We need the key that turns the feed screw of a heavy grinding head. A worm reducer's hollow sleeve sits on the screw's upper journal, and the key passes the torque from one to the other.

Datum is the face on which the reducer stands. The journal is 60 mm in diameter and ends 200 mm above that face. The sleeve has a 60 mm bore and covers the journal from the face upward. Its keyway is cut right through, with corners rounded to 0.6 mm. The journal's seat will be milled to suit your key and must keep it from wandering along the shaft.

The motor gives 7.5 kW at 58 rpm of the screw, which is 1.23 kNm without losses. If the head jams, expect up to 2.2 kNm, in either direction. The joint runs dry inside the reducer. One per machine, three machines a year.

For a 60 mm shaft DIN 6885 gives a key 18 mm wide and 11 mm high. At three a year I keep to that standard: it is a stock part, cut from drawn key steel with its ends milled round.

The round ends fill a closed seat in the journal, so the key can't creep along the shaft although the sleeve's keyway is open at both ends. It sits 7 mm deep, and 4 mm stand out of the shaft. The edges of its top are chamfered by 0.6 mm to clear the rounded corners of the sleeve's keyway.

The length is 125 mm, of which 107 are straight flank. A jam puts 2,200 Nm / 0.03 m = 73 kN on it. In the sleeve the flank bears over 4.8 mm of height, so the pressure is 73,000 / (4.8 × 107) = about 140 MPa. Shear is only 73,000 / (18 × 107) = 38 MPa.

The part in build123d (millimetres):

```python
"""Feed key. Z is the screw's axis, upward; z = 0 is the middle of the key, 110 mm above the face on which the reducer stands."""

from build123d import *

KEYWAY_R = 0.6  # in the corners of a hub's keyway
FEED_KEY = (60, 18, 11, 7, 125)


def key_shape(key, place=Pos(), mode=Mode.ADD):
    """A DIN 6885 key, or its seat, on the +x side of a shaft along Z."""
    shaft, width, height, depth, length = key
    with BuildSketch(Plane.YZ.offset(shaft / 2 - depth)) as sketch:
        SlotOverall(length, width, rotation=90)
    extrude(place * sketch.sketch, height, mode=mode)


key = FEED_KEY

with BuildPart() as bar:
    key_shape(key)
    chamfer(bar.faces().sort_by(Axis.X)[-1].edges(), KEYWAY_R)

result = bar.part
```
